The liquid leaves a sprayer's tank through a screwed cap underneath. This neck carries the cap. Depths are from the underside of the tank's floor.

- Tank: HDPE, 3.2 mm thick, with a 31 mm round opening.
- The neck's end is 17 mm down.
- Cap: right-hand internal thread of 4 mm pitch, bore 31.6 mm, 34.8 mm at the root, grooves 2.4 mm wide, which their 10 mm disc cutter flares to 2.7 mm at the mouth; their centre line ends 3 mm from its ceiling. Its skirt ends 15 mm from its ceiling.
- Flat seal in the cap: 24 mm inside, 32.4 mm outside, 2 mm thick, squeezed to 1.6 mm against the neck's end.
- The cap is tightened by hand and taken off to clean a filter.
- The joint with the tank must never leak crop chemicals; 2,000 a year.

HDPE hardly takes glue, but it welds well to itself. So the neck is moulded in HDPE and spin-welded to the tank, which also gives it a cleaner thread than the tank's own process could.

A flange 44 mm across provides a weld face 6.5 mm wide. Above it a short spigot, 30.8 mm tapering to 30.4, enters the 31 mm opening and keeps the neck central while it spins.

The thread has two turns on a 30.8 mm core, with crests at 34 mm, so it has 0.4 mm of play in the cap. It stands on a full wall of about 3 mm. Being outside, it can be freed by opening the mould sideways.

At the end the wall turns inward to a 19 mm hole. That makes the sealing face 5.9 mm wide, so the seal bears on flat plastic over its whole contact. The bore widens toward the tank, where the core draws out.

CAD program (CadQuery, mm):

```python
"""Outlet neck, drawn upside down: z = 0 is the ceiling of its cap, the neck's end is at z = -1.6 and the underside of the tank's floor at z = -18.6."""

import cadquery as cq

TANK_WALL = 3.2
TANK_BOTTOM = 116
OUTLET_D = 34
OUTLET_END = 99
SEAL_T = 2
SEAL_SQUEEZE = 0.4
NECK_LIP = 7.5
NECK_PITCH = 4
NECK_GROOVE = 2.4
NECK_DEPTH = 1.6
NECK_PLAY = 0.4
GROOVE_END = -3
CUTTER_D = 10
NECK_RIDGE, NECK_TURNS, NECK_FLANGE, NECK_FLANGE_T = (2.3, 1), 2, 5, 3
SEAL_GAP = SEAL_T - SEAL_SQUEEZE


def ridge(r, rise, foot, crest, lean=0.05):
    """The section of a thread that stands on radius r."""
    sunk, half = r - rise / 3, (4 * foot - crest) / 6
    points = [(sunk, -half), (r + rise + lean, -crest / 2), (r + rise - lean, crest / 2), (sunk, half)]
    return cq.Workplane("XZ").polyline(points).close()


def helix(r, rise, pitch, turns, place, *form):
    """The turns of a right-handed thread about the z axis of a place."""
    turn = ridge(r, rise, *form).sweep(cq.Wire.makeHelix(pitch, pitch, r), isFrenet=True).val()
    return [turn.moved(place * cq.Location((0, 0, n * pitch))) for n in range(turns)]


d = OUTLET_D
high = TANK_BOTTOM - OUTLET_END

r, top, seat, (foot, crest) = d / 2 - NECK_DEPTH, -SEAL_GAP, -SEAL_GAP - high, NECK_RIDGE
collar = seat + NECK_FLANGE_T  # the flange's face toward the cap, from which a shoulder as wide as the thread rises
start = GROOVE_END - (NECK_TURNS + 0.5) * NECK_PITCH - (NECK_GROOVE + CUTTER_D / d - foot + (foot - crest) * NECK_PLAY / NECK_DEPTH) / 2

piece = (
    cq.Workplane("XZ")
    .polyline([
        (d / 2 - NECK_LIP, top), (r, top), (r, collar + SEAL_T + 0.5), (d / 2, collar + SEAL_T), (d / 2, collar),
        (d / 2 + NECK_FLANGE, collar - 0.4), (d / 2 + NECK_FLANGE, seat), (r, seat), (r - 0.2, seat - TANK_WALL),
        (r - TANK_WALL + 0.2, seat - TANK_WALL), (r - TANK_WALL - 0.2, top - 3), (d / 2 - NECK_LIP + 0.1, top - 3),
    ])
    .close()
    .revolve(360, (0, 0, 0), (0, 1, 0))
)
thread = helix(r, NECK_DEPTH, NECK_PITCH, NECK_TURNS, cq.Location((0, 0, start), (0, 0, 1), 90), foot, crest)

result = piece.union(cq.Workplane("XY").newObject(thread))
```
